Inside a hollow oven door, the pull on the handle has to reach a magnetic strike on the rear liner without bowing that thin sheet. The datum is the line through the handle's two M4 screws, which are 128 mm apart and come from inside through the front skin. The liner's inner face is 22.8 mm behind the inside of that skin. Towards the door's free edge there is about 35 mm of room at the skin and 55 mm at the liner; soft insulation fills the rest. The strike is centred 22 mm towards the free edge and level with the handle's middle. Two 3.5 mm screws hold the liner there, 28 mm towards the free edge and 42 mm above and below the middle. The magnet lets go at 25 N, which takes 26 N at the handle. One is needed for each door, 300 a year.

Stiffness between two sheets is the task, so I use a Z folded from 2 mm 304 stainless, laser-cut. Its front foot lies on the skin under the handle screws, its web crosses the door, and its rear foot lies on the liner. Overall it is 22.8 mm deep and just fills the gap, so the screws don't pull the sheets out of shape.

The piece is 160 mm long, which covers the 128 mm between handle screws with 16 mm beyond each. The front foot extends 14 mm behind the screw line and the web stands 10 mm ahead of it, clear of the screw heads. The rear foot reaches 40 mm towards the free edge, past the liner screws at 28 mm.

The magnet's 25 N bends the rear foot by 25 × 17 / (160 × 2² / 6) = 4 MPa, so strength doesn't decide. The 2 mm thickness gives the liner screws metal to form a thread in, from 2.9 mm pilots.

The part in build123d (millimetres):

```python
"""Handle bracket."""

from build123d import *

SKIN = 1.2
CLEAR = 4.8
SMALL_THICK_PILOT = 2.9
OUTER_T = 24
HANDLE_Y = 200
HANDLE_SPAN = 128
BRACKET_T, BRACKET_L, BRACKET_FOOT, STRIKE_SCREWS = 2, 160, 14, [(228, -42), (228, 42)]


def folded(t, *corners, radius=None):
    """Section of folded sheet, which lies to the left of a line through the corners; inside radius t unless given."""
    radius = radius or t
    with BuildSketch() as section:
        with BuildLine():
            Polyline(*corners)
            offset(amount=t, side=Side.LEFT, kind=Kind.INTERSECTION)
        make_face()
        for before, corner, after in zip(corners, map(Vector, corners[1:]), corners[2:]):
            left = (corner - before).cross(Vector(after) - corner).Z > 0
            near, far = section.vertices().sort_by_distance(corner)[:2]
            fillet(near, radius + t if left else radius)
            fillet(section.vertices().sort_by_distance(far)[0], radius if left else radius + t)
    return section.sketch


rise = OUTER_T - SKIN - BRACKET_T
with BuildPart() as p:
    with BuildSketch(Plane.XZ):
        add(folded(BRACKET_T, (-BRACKET_FOOT, 0), (12, 0), (12, rise), (40, rise)))
    extrude(amount=BRACKET_L / 2, both=True)
    with GridLocations(0, HANDLE_SPAN, 1, 2):
        Hole(CLEAR / 2)
    with Locations((-HANDLE_Y, 0)), Locations(STRIKE_SCREWS):
        Hole(SMALL_THICK_PILOT / 2)

result = p.part
```
